One passive board shares 12 V among six motors, three on each side of a robot. Datum is a point 17 mm inside the deck's left edge; y points to that edge.

- M3 standoffs at (±25, 11) and (0, -5) hold it 4 mm above the deck.
- A post, 6 mm across, stands at (36, 8).
- Two XT30 inlets must open flush with the deck's edge. Pins: 1.6 mm, 5 mm apart, 13.1 mm behind the mouth. Two thin legs sit ±5.5 mm beside the pins' middle, 10 mm ahead.
- Six two-pole motor headers, 7.86 mm wide; pins 1.14 mm square, 3.96 mm apart. Their plugs go in from above.
- Four 1.5 mm² leads run to a switch and back, two for each side.

A side draws up to 21 A with its motors stalled. Keep the two sides apart. Build 5,000 a year.

FR4, 1.6 mm thick, is the ordinary choice for soldered connectors that are pulled by hand, and it is drilled and routed without a tool of its own.

The board is 64 x 34 mm. Its end at x = 32 clears the post by 1 mm, and its edge at y = 17 lies over the deck's. The inlets' pins sit at y = 3.9, which brings the mouths flush with that edge.

The layout is mirrored about the middle, one half for each side of the robot, so the two supplies needn't cross. The inlets are at x = ±13. The six headers stand along the inner edge in two groups of three. Within a group they are 9 mm apart, which leaves 1.1 mm between them. The switch's leads are soldered into four 2.15 mm holes between the inlets.

Header holes are 1.7 mm, as a 1.14 mm square pin is 1.61 mm over its corners. Three 3.2 mm holes take the standoffs' screws.

CAD program (FreeCAD, mm):

```python
"""Distribution board."""

import FreeCAD as App
import Part
from FreeCAD import Vector

AXLE_PITCH = 104
AXLES = (-AXLE_PITCH, 0, AXLE_PITCH)
PCB_L, PCB_W, PCB_T, PCB_R = 64, 34, 1.6, 2
PCB_SCREWS, PCB_SCREW_HOLE = [(-25, 11), (25, 11), (0, -5)], 3.2
FEED_X, FEED_YS, FEED_HOLE = 2.8, (9.5, 2), 2.15  # where the leads to the switch and back from it are soldered in
INLET_FRONT = 13.1
INLET_PITCH = 5
INLET_HOLE = 1.9
INLET_LEG, INLET_LEG_HOLE = (5.5, 10), 1
INLET_X, INLET_Y = 13, PCB_W / 2 - INLET_FRONT
VH_PITCH = 3.96
VH_HOLE = 1.7
VH_X, VH_STEP, VH_Y = 8.5, 9, -11.2


def inlet_at(side):
    return -side * INLET_X, INLET_Y


def socket_at(side, k):
    """Socket k of a side's three, counted from the board's middle."""
    return -side * (VH_X + k * VH_STEP), VH_Y


def feed_at(side, k):
    """A side's lead 0 goes to the switch, and its lead 1 comes back."""
    return -side * FEED_X, FEED_YS[k]


def hole(x, y, diameter):
    return Part.makeCylinder(diameter / 2, PCB_T + 2, Vector(x, y, -1))


board = Part.makeBox(PCB_L, PCB_W, PCB_T, Vector(-PCB_L / 2, -PCB_W / 2, 0))
board = board.makeFillet(PCB_R, [e for e in board.Edges if e.BoundBox.ZLength > PCB_T / 2])

holes = [hole(x, y, PCB_SCREW_HOLE) for x, y in PCB_SCREWS]
for side in (-1, 1):
    x, y = inlet_at(side)
    for s in (-1, 1):
        holes.append(hole(x + s * INLET_PITCH / 2, y, INLET_HOLE))
        holes.append(hole(x + s * INLET_LEG[0], y + INLET_LEG[1], INLET_LEG_HOLE))
    for k in range(len(AXLES)):
        x, y = socket_at(side, k)
        for s in (-1, 1):
            holes.append(hole(x + s * VH_PITCH / 2, y, VH_HOLE))
    for k in range(len(FEED_YS)):
        x, y = feed_at(side, k)
        holes.append(hole(x, y, FEED_HOLE))

result = board.cut(holes)
Part.show(result)
```
